If a robot's shoulder runs past its travel, a peg on the swinging arm strikes a lug on the turret. The peg must take the damage, not the castings. Distances are from the arm's inner face.

- Seat in the iron arm: a 32 mm bore, 41 mm deep, 180 mm from the joint's axis.
- Lug: from 56 mm outward. The turret's wall is at 88 mm.
- A bought polyurethane sleeve, 56 mm outside, 35 mm bore and 32 mm long, softens the contact and must not slide off.
- The drive can push with 7,800 Nm, which is 43 kN here. The peg must not fold under that.
- It must fold well below 125 kN, where the lug yields.
- To set the joint's zero, a loose 8 mm pin from the turret must locate in the peg's free end.
- Quantity: 150 a year.

This is a beam built into the arm and loaded about 68 mm out, where sleeve and lug overlap. In 42CrMo4 with a yield of 650 MPa, the 32 mm root folds at 32³ / 6 × 650 / 68 = 52 kN. That is above the drive's 43 kN and far below the lug's limit. The surface starts to yield at about 31 kN, so a full push may leave a slight set.

The peg is turned from bar. Its shank is 40 mm long and 0.03 mm over the bore, for a press fit, with a tapered lead. A 36 mm body gives it a shoulder against the arm's face.

It stands out 84 mm, 4 mm short of the turret. A head 42 mm across and 4 mm thick keeps the sleeve on, and the sleeve is stretched over it. An 8 mm reamed hole, 14 mm deep, in the end takes the zero pin.

CAD program (CadQuery, mm):

```python
"""Shoulder stop peg."""

import cadquery as cq

PEG_2_L = 84

DRILL_POINT = 0.3  # length of a 118 degree point, in diameters

ZERO_PIN_D = 8
PEG_GRIP = 0.03  # by which a peg's shank is larger than its seat


def peg_shank(seat_d, seat_depth):
    """From its end to its shoulder, at z = 0."""
    r, length = (seat_d + PEG_GRIP) / 2, seat_depth - 1
    return (0, -length), (r - 0.5, -length), (r, 2 - length), (r, 0)


ARM_PEG_SEAT_D, ARM_PEG_SEAT_DEPTH = 32, 41
ARM_PEG_D, ARM_PEG_HEAD_D, ARM_PEG_HEAD = 36, 42, 4


def arm_peg_profile(length):
    """The head keeps the buffer on."""
    r, head = ARM_PEG_D / 2, ARM_PEG_HEAD_D / 2
    return [
        *peg_shank(ARM_PEG_SEAT_D, ARM_PEG_SEAT_DEPTH),
        (r - 0.5, 0),
        (r, 0.5),
        (r, length - ARM_PEG_HEAD),
        (head, length - ARM_PEG_HEAD),
        (head, length - 0.5),
        (head - 0.5, length),
        (0, length),
    ]


def zero_pin_hole(length):
    """A pin goes into it from the next link, when the arm stands at its zero."""
    r, floor = ZERO_PIN_D / 2, length - 14
    return [(0, length), (r, length), (r, floor), (0, floor - DRILL_POINT * ZERO_PIN_D)]


def turned(corners):
    """A solid of revolution about z, from its corners (radius, z)."""
    return cq.Workplane("XZ").polyline(corners).close().revolve(360, (0, 0), (0, 1))


length = PEG_2_L

result = turned(arm_peg_profile(length)).cut(turned(zero_pin_hole(length)))
```
